Design the pin on which a drone's arm folds. It runs through two bracket cheeks, each 6 mm thick with outer faces 32 mm apart, and through two arm ears between them, each 4.5 mm thick, 19.7 mm over their outer faces. All four holes are 5.00 mm, in hard-anodised aluminium, greased, without bushes.

At full thrust the ears pull on the pin with 4 kN, square to its axis, shared equally by both sides. The arm swings 90°, some 2,000 times in its life, in dust and damp. The pin must not work its way out, must not squeeze the cheeks together onto the ears, and must come out with hand tools. Six per aircraft makes 1,200 a year.

Bending decides the steel. Taken from mid-cheek to mid-ear, 2 kN acts over 5.4 mm. On a 4.95 mm shank, with a section modulus of 11.9 mm³, that is about 900 MPa. Soft stainless would bend. Grade 420, hardened, carries it and resists rust, and grinding the shank gives a smooth bearing with 0.05 mm of play.

The pin is turned with a flat head, 7 mm across and 1 mm thick. The other end is tapped M3 for a flanged screw, with a dry locking patch on its thread so that vibration and folding don't loosen it. The shank is 31.9 mm long, so the screw's flange nips the cheeks by only 0.1 mm before it seats on the pin's end, and the ears stay free.

The full thread is 4.8 mm deep and ends within the cheek. A 2.5 mm hexagon socket in the head holds the pin while the screw is turned.

The model, in build123d:

```python
"""Pivot pin."""

from build123d import *

PITCH = {2.5: 0.45, 3: 0.5}
CORE = {2.5: 2.05, 3: 2.5}
TAP_DEPTH = 7.5  # default depth of thread; this pin's is PIN_TAP_DEPTH
LEAD_IN = 0.4
BRACKET_WIDTH = 32
PIN_D, PIN_PLAY, PIN_HEAD_D, PIN_HEAD = 5, 0.05, 7, 1  # greased, in hard-anodised holes
PIN_LENGTH = BRACKET_WIDTH - 0.1  # its screw nips the cheeks and then seats on its end
PIN_KEY, PIN_KEY_DEPTH, PIN_PILOT, PIN_PILOT_DEPTH = 2.5, 2.5, 2.55, 3.5  # hexagon socket, to hold the pin against its screw
PIN_TAP_DEPTH = 4.8
LOW, HIGH = (Align.CENTER, Align.CENTER, Align.MIN), (Align.CENTER, Align.CENTER, Align.MAX)


def tapped(size, depth=TAP_DEPTH):
    """A blind tapped hole, drilled three pitches deeper."""
    Hole(size / 2, depth)
    Hole(CORE[size] / 2, depth + 3 * PITCH[size])


with BuildPart() as pin:
    Cylinder(PIN_HEAD_D / 2, PIN_HEAD, align=LOW)
    Cylinder((PIN_D - PIN_PLAY) / 2, PIN_LENGTH, align=HIGH)
    ends = pin.edges().filter_by(GeomType.CIRCLE).sort_by(Axis.Z)
    chamfer([ends[0], ends[-1]], LEAD_IN)
    with Locations(Plane((0, 0, -PIN_LENGTH), z_dir=(0, 0, -1))):
        tapped(3, PIN_TAP_DEPTH)
    with Locations((0, 0, PIN_HEAD)):
        CounterSinkHole(PIN_PILOT / 2, PIN_PILOT / 2 + LEAD_IN, PIN_PILOT_DEPTH, 90)
    with BuildSketch(Plane.XY.offset(PIN_HEAD)):
        RegularPolygon(PIN_KEY / 2, 6, major_radius=False)
    extrude(amount=-PIN_KEY_DEPTH, mode=Mode.SUBTRACT)

result = pin.part
```
